Design the passage that takes water from a cannon's pan swivel to its tilt swivel. Datum: the pan axis in the plane of the lower flange face; x left, y aft, z up, in mm.

The lower face looks down at (0, 0, 0). The upper one looks left at (-155, -125, 136). Each takes a sealed bush, 84 across and 25 deep, and four M8 screws: 61.5 fore and aft of its axis, and 25 to each side (above and below, at the upper face). Each bush leaks through a 3 mm hole, 6.9 behind the face, that must reach the open: ahead and right at the lower face, ahead and down at the upper.

The flow is 40 L/s and the proof pressure 16 bar. The nozzle's recoil, 2.0 kN aft, acts in the plane x = 0. Water must drain to the lower face. Sixty a year.

To enter a face that looks left, the passage has to arrive from its right. So it rises from the pan, swings aft and right, and coils forward, with bends of 60, 100 and 60 mm radius. No pipe of this size bends so tightly, so it is a casting in A356. At 60 a year printed sand serves without a pattern.

The passage is 96 mm wide, which slows the water to 5.5 m/s in the tight bends. Straight walls of 10 mm see 1.6 × 96 / 20 = 8 MPa at proof. The inside of a bend has less wall for its share of the pressure: at the 60 mm bends, without the domes' help, 1.6 × (60² − 12²) / (12² − 2²) = 40 MPa. The recoil acts up to 233 mm from the coil's centreline: 0.47 kNm, or 6 MPa in a straight tube and about five times that, 30 MPa, in so tight a bend, which it flattens. Together that is 70 MPa; A356 in the T6 state yields at 165.

The centreline climbs to a short level neck at the upper face, and the passage widens right above the lower bush, so it drains. A dome 150 mm across behind each face gives the M8 threads 17 mm of metal. Faces, bush seats, threads and leak holes are machined.

CAD program (OpenSCAD, mm):

```openscad
// Waterway. The lower face, z = 0 in the brief, lies at z = 1066 here.

$fn = 96;
eps = 0.01;
BEND_STEP = 3;  // degrees between the sections of a bend

PITCH = 1.25;  // ISO metric coarse, M8
PAN_Z = 1066;
TILT_X = -155;  // the tilt swivel stands to the right of the pan axis and ahead of it
TILT_Y = -125;
TILT_RISE = 136;
TILT_Z = PAN_Z + TILT_RISE;
LOOP_D = 116;  // the waterway climbs aft, and coils forward to the tilt swivel
LOOP_BORE = 96;
LOOP_RADII = [60, 100, 60];
NECK = 18;
LOOP_KNEE = 94;
LOOP_AFT = [-173, 97, PAN_Z + 118];
LOOP_OUT = -262;
SWIVEL_SCREWS = [for (x = [-61.5, 61.5], y = [-25, 25]) [x, y]];
BUSH_D = 84;
BUSH_L = 25;
PAN_NECK = BUSH_L + 1;  // the passage widens above the pan's bush, so that it drains
BUSH_BORE_L = PAN_NECK + 1;  // the seat runs out into the passage
BUSH_LEAD_IN = 1.5;
WEEP_D = 3;  // what passes the water seal runs out here, and not into the gears
WEEP_Z = -6.9;
WEEP_ANGLE = 225;
DOME_R = 75;  // the dome behind each of the waterway's faces: radius and height along its arc
DOME_FOOT = 10;
DOME_ARC = [[68, 31], [30, 54]];
DOME_THREAD = 17;

LOOP_CORNERS = [[0, 0, PAN_Z + LOOP_KNEE], LOOP_AFT, [LOOP_OUT, TILT_Y, TILT_Z]];

function unit(v) = v / norm(v);

// The centre of the circle through three points.
function centre_of(a, b, c) =
    let (p = b - a, q = c - a)
    a + [q.y * (p * p) - p.y * (q * q), p.x * (q * q) - q.x * (p * p)] / (2 * cross(p, q));

// An arc from a through b to c, as points.
function three_point_arc(a, b, c, steps = 32) =
    let (
        m = centre_of(a, b, c),
        r = norm(a - m),
        from = atan2(a.y - m.y, a.x - m.x),
        to = atan2(c.y - m.y, c.x - m.x)
    )
    [for (i = [0:steps]) let (t = from + (to - from) * i / steps) m + r * [cos(t), sin(t)]];

// Points and headings along the arc that rounds a corner.
function bend(before, corner, after, radius) =
    let (
        a = unit(corner - before),
        b = unit(after - corner),
        turn = acos(a * b),
        start = corner - a * radius * tan(turn / 2),
        inward = unit(b - a * (a * b)),
        steps = ceil(turn / BEND_STEP)
    )
    [for (i = [0:steps]) let (t = turn * i / steps)
        [start + radius * (a * sin(t) + inward * (1 - cos(t))), a * cos(t) + inward * sin(t)]];

// The centre line of a bent tube through corner points, as points and headings.
function route(points, radii) =
    let (last = len(points) - 1)
    [
        [points[0], unit(points[1] - points[0])],
        for (i = [1:last - 1])
            each bend(points[i - 1], points[i], points[i + 1], radii[i - 1]),
        [points[last], unit(points[last] - points[last - 1])]
    ];

// Turns a section's side vector along with its heading, without twist.
function carried(side, from, to) = side - (from + to) * (side * to) / (1 + from * to);

// A solid round bar along a route that sets out along z.
module piped(points, radii, diameter) {
    line = route(points, radii);
    count = len(line);
    n = $fn;
    sides = [for (i = 0, u = [1, 0, 0]; i < count;
                  u = i + 1 < count ? carried(u, line[i][1], line[i + 1][1]) : u, i = i + 1) u];
    skin = [for (i = [0:count - 1]) let (u = sides[i], v = cross(line[i][1], u))
        for (j = [0:n - 1])
            line[i][0] + diameter / 2 * (u * cos(360 * j / n) + v * sin(360 * j / n))];
    end = (count - 1) * n;
    polyhedron(skin, [
        for (j = [1:n - 2]) [0, j, j + 1],
        for (i = [0:count - 2], j = [0:n - 1])
            let (a = i * n + j, b = i * n + (j + 1) % n)
            each [[a, a + n, b + n], [a, b + n, b]],
        for (j = [1:n - 2]) [end, end + j + 1, end + j]
    ], convexity = 6);
}

// The waterway's centre line, from that far above the pan's face to the tilt's neck.
function loop_line(above) =
    concat([[0, 0, PAN_Z + above]], LOOP_CORNERS, [[TILT_X - NECK, TILT_Y, TILT_Z]]);

// Places children on the pan's and the tilt's face, with z pointing out of the casting.
module on_faces() {
    translate([0, 0, PAN_Z]) rotate([180, 0, 90]) children();
    translate([TILT_X, TILT_Y, TILT_Z]) rotate([90, 0, 90]) children();
}

// Blind tapped holes down from z = 0, with the tap drill running on two pitches to its point.
module tapped(places, size, depth) {
    drill = size - PITCH;
    bottom = -depth - 2 * PITCH;
    for (p = places)
        translate(p)
            rotate_extrude()
                polygon([
                    [0, eps], [size / 2, eps], [size / 2, -depth],
                    [drill / 2, -depth], [drill / 2, bottom], [0, bottom - 0.3 * drill]
                ]);
}

module dome() {
    arc = three_point_arc(
        [DOME_R, -DOME_FOOT],
        [DOME_ARC[0].x, -DOME_ARC[0].y],
        [DOME_ARC[1].x, -DOME_ARC[1].y]
    );
    rotate_extrude()
        polygon(concat(arc, [[0, -DOME_ARC[1].y], [0, 0], [DOME_R, 0]]));
}

// The casting's outside: the coil, and a dome at each end. The foundry's fillets are left out
module waterway_body() {
    piped(loop_line(NECK), LOOP_RADII, LOOP_D);
    on_faces() dome();
}

module bush_seat() {
    mouth = BUSH_D + 1.7;
    rotate_extrude()
        polygon([
            [0, -BUSH_BORE_L], [BUSH_D / 2, -BUSH_BORE_L], [BUSH_D / 2, -BUSH_LEAD_IN],
            [mouth / 2, 0], [mouth / 2, eps], [0, eps]
        ]);
}

module weep() {
    rotate([0, 0, WEEP_ANGLE])
        translate([0, 0, WEEP_Z])
            rotate([0, 90, 0])
                cylinder(d = WEEP_D, h = DOME_R + 1);
}

module waterway() {
    difference() {
        waterway_body();
        piped(loop_line(PAN_NECK), LOOP_RADII, LOOP_BORE);
        on_faces() {
            tapped(SWIVEL_SCREWS, 8, DOME_THREAD);
            bush_seat();
            weep();
        }
    }
}

waterway();
```
